In a servo gearbox this wheel makes the 3.4:1 step before the last mesh. At stall it carries 0.30 N m.

It is driven by a steel pinion of 10 teeth, module 0.4, 20°, shift +0.4, at 9.0 mm centres. It is pressed on a steel stub with twelve ridges, 6.03 mm across and 3.1 mm long, and must drive it without slipping.

Measure down from the stub's free end, which faces a fixed bush. The stub's shoulder is at 3.1 mm, and other wheels turn below 3.65 mm. To one side, 11.2 mm from the axis, stands a rotating shaft 7.0 mm in diameter.

The gearbox is greased, and free play matters. Quantity: 100,000 a year.

Ten teeth on the pinion call for 34 here. Unshifted they would mesh at 8.8 mm, so the pair needs about +0.54 of shift to reach 9.0. The pinion has 0.4 and this wheel takes 0.14.

That makes it 14.5 mm across the tips and leaves 0.44 mm to the neighbouring shaft, so a coarser tooth on the same ratio has no room. Strength must come from width. The tooth force is 0.30 / 0.0068, about 44 N. I make the wheel 3.0 mm wide, which fills the stub up to its shoulder but for 0.1 mm, so that only steel meets the bush. I estimate 150 MPa at the roots, to be tested.

C360 brass is turned and hobbed cheaply and runs well on steel. The bore is 6.0 mm, so the ridges cut in by 0.03 mm on diameter. Backlash is held to 0.05 mm.

The model, in build123d:

```python
"""Third wheel. z = 0 is its lower face, on the stub's shoulder, 3.1 mm below the stub's free end; z counts up toward that end."""

import math
from build123d import *

MEDIUM = 0.4
PRESSURE_ANGLE = 20
SLOW_BACKLASH = 0.05
THIRD_WHEEL = dict(module=MEDIUM, teeth=34, shift=0.14, backlash=SLOW_BACKLASH)
BREAK = 0.1
THIRD_WHEEL_T, THIRD_STUB_D = 3.0, 6.0


def tip_d(module, teeth, shift=0.0, **_):
    return module * (teeth + 2 + 2 * shift)


def root_d(module, teeth, shift=0.0, **_):
    return module * (teeth - 2.5 + 2 * shift)


def gear_outline(module, teeth, shift=0.0, backlash=0.0):
    """Involute teeth, the first centred on +x."""
    alpha = math.radians(PRESSURE_ANGLE)
    base = module * teeth / 2 * math.cos(alpha)
    root, tip = root_d(module, teeth, shift) / 2, tip_d(module, teeth, shift) / 2
    at_base = (module * (math.pi / 2 + 2 * shift * math.tan(alpha)) - backlash) / (module * teeth) + math.tan(alpha) - alpha

    def half(r):
        roll = math.acos(min(base / r, 1))
        return at_base - math.tan(roll) + roll

    def point(r, angle):
        return r * math.cos(angle), r * math.sin(angle)

    start, pitch = max(base, root), 2 * math.pi / teeth
    radii = [start + (tip - start) * (k / 4) ** 1.5 for k in range(5)]
    with BuildLine() as tooth:
        for side in (-1, 1):
            Spline(*[point(r, side * half(r)) for r in radii])
            if root < base:
                Line(point(root, side * at_base), point(base, side * at_base))
        ThreePointArc(point(tip, -half(tip)), point(tip, 0), point(tip, half(tip)))
        ThreePointArc(point(root, half(root)), point(root, pitch / 2), point(root, pitch - half(root)))
    with BuildSketch() as outline:
        make_face([edge.rotate(Axis.Z, 360 * k / teeth) for k in range(teeth) for edge in tooth.edges()])
    return outline.sketch


def turned(profile):
    """A half section, as (diameter, height) corners, ready to revolve about z."""
    with BuildSketch(Plane.XZ) as section:
        with BuildLine():
            Polyline(*[(d / 2, z) for d, z in profile], close=True)
        make_face()
    return section.sketch


def round_body(section):
    with BuildPart() as body:
        revolve(section, Axis.Z)
    return body.part


def reamed(d, mouth, end):
    """A through bore with a lead-in at its mouth."""
    return round_body(turned([(0, mouth), (d + 2 * BREAK, mouth), (d, mouth + math.copysign(BREAK, end - mouth)), (d, end), (0, end)]))


with BuildPart() as wheel:
    extrude(gear_outline(**THIRD_WHEEL), THIRD_WHEEL_T)
    add(reamed(THIRD_STUB_D, 0, THIRD_WHEEL_T), mode=Mode.SUBTRACT)

result = wheel.part
```
